If the shoulder of our robot overruns, this part stops the swinging arm. It must be the first thing to bend, and a fitter must be able to pull it out from outside, bent or not, with the arm in place.

It sits 145 mm from the shoulder axis and parallel to it. Measure from the arm's inner face, outward positive. The arm has a 36 mm bore from 0 to 34, a hollow room, then a 50 mm bore from 98 to its outer face at 118. A cover there takes one central M6 screw. On the turret, iron lugs start at −34, in a channel whose floor is at −53. A rubber hose, 22 mm bore, 6 mm wall and 24 mm long, softens the contact.

The drive can push with 2,600 N m. A full-speed blow brings 560 J. 300 a year.

At 145 mm the drive pushes with 2,600 / 0.145 = 18 kN. The part must bear that, then bend without snapping, so I turn it from 42CrMo4 and harden it to only 32 HRC, with a yield of about 900 MPa. Zinc protects it.

The nose is 24 mm thick and reaches to −46. It overlaps the lugs by 12 mm, clears the floor by 7, and stretches the hose enough to hold it. Contact is about 40 mm from the root: 18,000 × 40 / 1,357 mm³ = 530 MPa. It bends through at 2,304 mm³ × 900 / 40 = 52 kN. The blow's 560 J then bend it by about 16°.

A 35.8 mm shank and a 49.6 mm head, 20 mm long, sit in the two bores. Cones join the three diameters. The wide outer bore lets a bent pin tilt as it comes out. An M6 thread in the head ties it to the cover, which serves as the handle.

The model, in build123d:

```python
"""Shoulder stop pin. Its nose is the weakest link: it bends through at 52 kN, against 18 kN from the drive's peak torque, and the 560 J of a blow at full speed and reach bend it 16 degrees.
The wide hole for its head lets a bent pin be tilted and drawn out by its cover, with the arm in place."""

import math
from typing import NamedTuple
from build123d import *

ARM_PIN_TOP = 118
ARM_PIN_HEAD = (50, 20)
ARM_PIN_SHANK = (36, 34)
ARM_PIN_NOSE = (24, 46)


def chamfered(points):
    """Corners (a, b), or (a, b, r): a fillet of r, or, if r is negative, a chamfer, which is worked out here."""
    out = []
    for before, p, after in zip(points[-1:] + points[:-1], points, points[1:] + points[:1]):
        if len(p) > 2 and p[2] < 0:
            out += [tuple(p[i] - p[2] * (q[i] - p[i]) / math.dist(p[:2], q[:2]) for i in (0, 1)) for q in (before, after)]
        else:
            out.append(p)
    return out


def polygon(points):
    points = chamfered(points)
    face = Face(Wire.make_polygon([p[:2] for p in points]))
    for a, b, r in (p for p in points if len(p) > 2):
        face = face.fillet_2d(r, [face.vertices().sort_by_distance((a, b, 0))[0]])
    return face


def half_section(profile):
    """A profile of (radius, height), ready to be revolved about Z."""
    return Plane.XZ * polygon(profile)


class Holes(NamedTuple):
    """Holes below the plane: "drill", "tap", "ream", or "seat" for a flat floor under a screw's head; over: metal that stands above the plane."""
    name: str
    at: Plane
    spots: list
    d: float
    depth: float
    kind: str = "drill"
    over: float = 0
    pitch: float = 0  # if it isn't the coarse one

    def swarf(self):
        return [Solid.make_cylinder(self.d / 2, self.depth + self.over, Plane(self.at.from_local_coords((x, y, -self.depth)), z_dir=self.at.z_dir)) for x, y in self.spots]


def machine(cuts):
    """Takes the features off the part that is being built."""
    for cut in cuts:
        add(cut.swarf(), mode=Mode.SUBTRACT)


HEAD_R, SHANK_R, NOSE_R, HEAD_Z = ARM_PIN_HEAD[0] / 2 - 0.2, ARM_PIN_SHANK[0] / 2 - 0.1, ARM_PIN_NOSE[0] / 2, ARM_PIN_TOP - ARM_PIN_HEAD[1]
SHOULDER_PIN = [(0, -ARM_PIN_NOSE[1]), (NOSE_R, -ARM_PIN_NOSE[1], -1), (NOSE_R, 0), (SHANK_R, 10), (SHANK_R, HEAD_Z - 7), (HEAD_R, HEAD_Z), (HEAD_R, ARM_PIN_TOP, -1), (0, ARM_PIN_TOP)]
SHOULDER_PIN_CUTS = [Holes("cover screw", Plane.XY.offset(ARM_PIN_TOP), [(0, 0)], 6, 12, "tap")]
profile = SHOULDER_PIN
cuts = SHOULDER_PIN_CUTS

with BuildPart() as piece:
    revolve(half_section(profile))
    machine(cuts)

result = piece.part
```
